Cables pass through the hollow rotary joints of a milling head, inside a rotor that spins at up to 3,000 rpm. This part shields them, turns with the slow output and carries its encoder ring. Along the axis, with the reducer's seat as datum, the output piece has a flat face at 35 mm and, beyond it, a 41.4 mm bonding bore at least 13 mm deep. The rotor's narrowest bore is 46 mm.

The ring, 7 mm long with a 41.3 mm bore, sits at -178 to -171 mm and has 0.75 mm of radial air round it. Plastic bushes, 38.1 mm outside, line both ends. Twenty are needed a year.

The encoder ring sits over 200 mm from the only support, so squareness decides the shape. A bonded spigot with 0.04 mm of play and 8 mm of length could tilt the ring by 0.04 / 7.9 x 210 = 1.1 mm, and it would rub. A shoulder at 35 mm bears on the output piece's flat face and squares the tube. A small relief groove beside it keeps the corner from holding it off.

It is turned from 6061 aluminium tube, 44.45 mm outside with a 3.175 mm wall. That leaves 0.8 mm to the rotor all round and a 38.1 mm bore for the bushes. The spigot is 41.36 mm and the ring seat 41.26 mm, each with 0.04 mm for adhesive. Both seats and the shoulder are turned in one chucking, so the ring runs true to the spigot.

CAD program (CadQuery, mm):

```python
"""Cable guide."""

import cadquery as cq

OUTPUT_Z = 33
OUTPUT_RING = (45, 7)
GUIDE = (44.45, 3.175)
GUIDE_SEAT = 41.4
GUIDE_ZS = (-178, 44)
GUIDE_SHOULDER, GUIDE_RELIEF, OUTPUT_RING_BORE = OUTPUT_Z + 2, (40.8, 1.1), 41.3  # the shoulder squares the tube to the output, so that its ring runs true
GLUE = 0.04  # play of a bonded seat


def lathe_outline(*points):
    """Half the section of a turned piece, from diameters and heights."""
    return cq.Workplane("XZ").polyline([(d / 2, z) for d, z in points]).close()


(tail, nose), bore, spigot, seat = GUIDE_ZS, GUIDE[0] - 2 * GUIDE[1], GUIDE_SEAT - GLUE, OUTPUT_RING_BORE - GLUE
ring, neck = tail + OUTPUT_RING[1], GUIDE_SHOULDER + GUIDE_RELIEF[1]

result = lathe_outline(
    (bore, tail),
    (seat - 1, tail),
    (seat, tail + 0.5),
    (seat, ring),
    (GUIDE[0], ring),
    (GUIDE[0], GUIDE_SHOULDER),
    (GUIDE_RELIEF[0], GUIDE_SHOULDER),
    (GUIDE_RELIEF[0], neck),
    (spigot, neck),
    (spigot, nose - 0.5),
    (spigot - 1, nose),
    (bore, nose),
).revolve(360, (0, 0, 0), (0, 1, 0))
```
